- Feeds four hydraulic valves on a robot's deck from one pressure and one return line: 20 L/min at 14 MPa.
- Datum: centre of the valve face; x across, y along.
- Valves: ISO 4401-03, 46 mm wide, at y ±25 and ±75. From each valve's centre: work ports at x ±8.75; pressure and return at y ±10.4; M5 screws at x −21.5, y ±15.5 and x 19, y ±16.25. Their coils, 43 mm across, overhang both sides, 1.5 mm above the face.
- Each work port goes to a G1/4 hose fitting at that side, with a hexagon of 19 or 22 mm.
- Supply couplings: G1/4, at the rear end.
- Deck below: four M8 screws at x ±30, y ±50.
- Room: 170 mm across, 95 mm high. At most 5 kg.
- Under water; 30 a year.

A steel block of this size would weigh about 12 kg. In 6061 it is 80 × 210 × 90 mm × 2.7 g/cm³ = 4.1 kg, anodised, with a zinc anode on an M6 stud at its side. The anode's thread is tapped after anodising: the coat insulates, and the anode protects the block only through bare metal. At 30 a year it is sawn from flat bar, milled on ends and valve face, and drilled.

Two straight galleries run the whole length: pressure 42 mm down and 10 mm to one side, return 72 mm down and 10 mm to the other. Their 11.8 mm bores carry 20 L/min at 3 m/s. Both ends are tapped, so each is drilled from two sides, and a plug closes the front.

Slanting 6 mm holes join each valve's pressure and return ports to their galleries. Because the galleries are offset, the longer hole passes the upper gallery with about 7 mm of metal between.

The work ports drop 22 mm and leave sideways. That keeps the hose fittings below the overhanging coils, and 8 mm of metal over the pressure gallery.

CAD program (CadQuery, mm):

```python
"""Manifold."""

import math
import cadquery as cq

SIDES = (1, -1)
XN = (-1, 0, 0)
ZP = (0, 0, 1)
ZN = (0, 0, -1)
G14 = 13.16  # ISO 228 pipe threads
PITCH = {5: 0.8, 6: 1, 8: 1.25, G14: 1.337}
MANIFOLD = (80, 210, 90)
STATIONS = (-75, -25, 25, 75)
WORK_PORT_DOWN = 22
GALLERIES = [(-10, 42), (10, 72)]  # pressure and return: across, and down from the valve face
VALVE_PORT, VALVE_FEED, VALVE_SCREWS = 8.75, 10.4, [(x, s * y) for x, y in ((-21.5, 15.5), (19, 16.25)) for s in SIDES]  # ISO 4401-03
MANIFOLD_SCREWS = [(x, y) for x in (-30, 30) for y in (-50, 50)]
ANODE_STUD = 8


def bore(at, along, d, depth):
    """A plain drilled hole with a conical end."""
    r = d / 2
    profile = [(0, 0), (r, 0), (r, depth), (0, depth + 0.6 * r)]
    return at, along, profile


def tapped(at, along, d, thread, depth=None):
    """A tapped hole: the tap has three pitches under it in a blind one."""
    pitch = PITCH[d]
    depth = depth or round(thread + 3 * pitch, 1)
    r = tap_drill(d) / 2
    profile = [(0, 0), (d / 2, 0), (d / 2, thread), (r, thread), (r, depth), (0, depth + 0.6 * r)]
    return at, along, profile


def anode_hole(at, along):
    return tapped(at, along, 6, ANODE_STUD + 1.5)


def tap_drill(d):
    return round(d - PITCH[d], 1)


def drill(body, holes):
    """Cuts drilled and tapped holes into the body."""
    for at, along, profile in holes:
        tool = cq.Workplane("XZ").polyline(profile).close().revolve(360, (0, 0, 0), (0, 1, 0))
        place = cq.Plane(origin=at, normal=along).location
        body = body.cut(cq.Workplane(obj=tool.val().moved(place)))
    return body


VALVE_THREADS = [tapped((x, y + dy, 0), ZN, 5, 11) for y in STATIONS for x, dy in VALVE_SCREWS]
VALVE_PORTS = [bore((s * VALVE_PORT, y, 0), ZN, 6.5, WORK_PORT_DOWN) for y in STATIONS for s in SIDES]
MANIFOLD_CROSS_HOLES = [tapped((x, s * MANIFOLD[1] / 2, -down), (0, -s, 0), G14, 13, depth=MANIFOLD[1] / 2 + 2) for x, down in GALLERIES for s in SIDES]
MANIFOLD_CROSS_HOLES += [bore((-x / down, y + way * VALVE_FEED, 1), (x, 0, -down), 6, round(math.hypot(x, down)) + 1) for y in STATIONS for way, (x, down) in zip(SIDES, GALLERIES)]
MANIFOLD_CROSS_HOLES += [tapped((s * MANIFOLD[0] / 2, y, -WORK_PORT_DOWN), (-s, 0, 0), G14, 13, depth=29) for y in STATIONS for s in SIDES]
MANIFOLD_CROSS_HOLES += [tapped((x, y, -MANIFOLD[2]), ZP, 8, 17) for x, y in MANIFOLD_SCREWS]
MANIFOLD_ANODE = (MANIFOLD[0] / 2, 0, -64)
MANIFOLD_CROSS_HOLES += [anode_hole(MANIFOLD_ANODE, XN)]

block = cq.Workplane("XY").workplane(offset=-MANIFOLD[2]).box(*MANIFOLD, centered=(True, True, False))
result = drill(block, VALVE_THREADS + VALVE_PORTS + MANIFOLD_CROSS_HOLES)
```
